The tip of a powered training glove's finger has a firm cloth back. Your part closes it underneath and holds the wearer's fingertip.

The two are sewn together along a flat U-shaped seam, 18.5 wide and 52 long, with a round closed end. Take the seam's plane as datum, with y = 0 at the glove's last bellows band: the seam runs from y = -26, the open mouth, to y = 26. Behind y = 0 the finger rests in a gentle downward curve. The back's outer face is 12 above the plane at y = 0, and the back is 2 thick. Its edges are turned down as far as the plane.

Fingertips are up to 16 thick. A straight finger lies 38 deep, and slides deeper as it curls. The glove moves it with about 0.35 N. Sweat and daily use; 60,000 a year.

The finger has to slide and still be held lightly, with only a third of a newton acting on it. A stretch knit does that, where a firm cloth would either bind or hang loose. I make it 1.5 mm thick.

The knit is synthetic. It is drawn over a finger-shaped form, heat-set there so that it does not spring back flat, and trimmed at the seam, which gives it a rounded underside without a seam under the fingertip. The lower edges have a radius of 8.5 mm, close to half the width.

Below the seam the pocket is 9 mm deep at the last band. With the back above, that leaves 12 - 2 + 9 - 1.5 = 17.5 mm inside for a 16 mm fingertip. Across it is tight: the back's edges stand 18.5 - 2 × 2 = 14.5 mm apart and the knit's sides 18.5 - 2 × 1.5 = 15.5 mm, and a fingertip 16 mm thick is at least as wide. It has to spread the back's edges by 1.5 mm or more, and they may bind. Try before the pocket is made whether such a finger still slides at 0.35 N; if not, back and pocket must both be widened to the width of the widest fingertip, which is to be measured, plus 2 × 2 mm. Most fingertips are wider than thick, and 16 + 2 × 2 = 20 mm would do only for one that is no more than 16 mm wide. The part behind follows the finger's resting curve.

The inside ends about 50 mm from the mouth. A straight finger at 38 mm therefore has some 12 mm left to slide; whether that is enough for a full curl is to be tested.

The model, in build123d:

```python
"""Finger pocket, built upside down: the seam lies on z = 0, and the pocket's underside is toward +z. y is as in the brief."""

from build123d import *

FLIP = Rot(0, 180, 0)
ARC_R = 80
BEND = 15
POCKET = 2
LIFT = 11
LINING = 1.5
FINGER_TIP = (18.5, 21, 26)
SHOULDER, POCKET_SEAM = 2.25, Pos(0, 0, -12) * Rot(9, 0, 0)  # the firm back's edges are turned down, so that a presser foot runs along the pocket's seam clear of the bands


def across(y=0, x=0, z=0):
    """A sketch plane square to Y; extruding it goes toward +Y."""
    return Plane((x, y, z), x_dir=(1, 0, 0), z_dir=(0, 1, 0))


def block(xs, ys, zs):
    return Solid.make_box(xs[1] - xs[0], ys[1] - ys[0], zs[1] - zs[0], Plane((xs[0], ys[0], zs[0])))


def spot(place, x=0, y=0, z=0):
    return (place * Pos(x, y, z)).position


def along_arc(k):
    """k pitches further along a finger."""
    return Pos(0, 0, -ARC_R) * Rot(-BEND * k, 0, 0) * Pos(0, 0, ARC_R)


def finger_form(size, inset=0.0):
    """A gloved finger's end, or the room inset inside it: round over the last knuckle, and straight beyond the last band. The pocket's seam lies on z = 0."""
    width, height, length = size
    with BuildPart() as form:
        with BuildSketch(Plane.XY.offset(-inset)):
            SlotOverall(2 * (length - inset), width - 2 * inset, rotation=90)
        extrude(amount=2 * inset - height)
        fillet(form.faces().sort_by(Axis.Z)[0].edges(), width / 2 - 0.75 - inset)
        fillet(form.faces().sort_by(Axis.Z)[-1].edges(), SHOULDER - inset)
        split(bisect_by=across())
        revolve(form.faces().sort_by(Axis.Y)[0], Axis((0, 0, LIFT - ARC_R), (1, 0, 0)), 2 * BEND * POCKET)
    return POCKET_SEAM.inverse() * form.part


size = FINGER_TIP
size = size
thick = LINING
depth = size[1]
turn = FLIP

start = spot(POCKET_SEAM.inverse() * Pos(0, 0, LIFT) * along_arc(-POCKET), z=-LIFT - depth)
with BuildPart() as cloth:
    add(turn * finger_form(size))
    add(turn * finger_form(size, thick), mode=Mode.SUBTRACT)
    add(block((-20, 20), (start.Y, 40), (0, 30)), mode=Mode.INTERSECT)

result = cloth.part
```
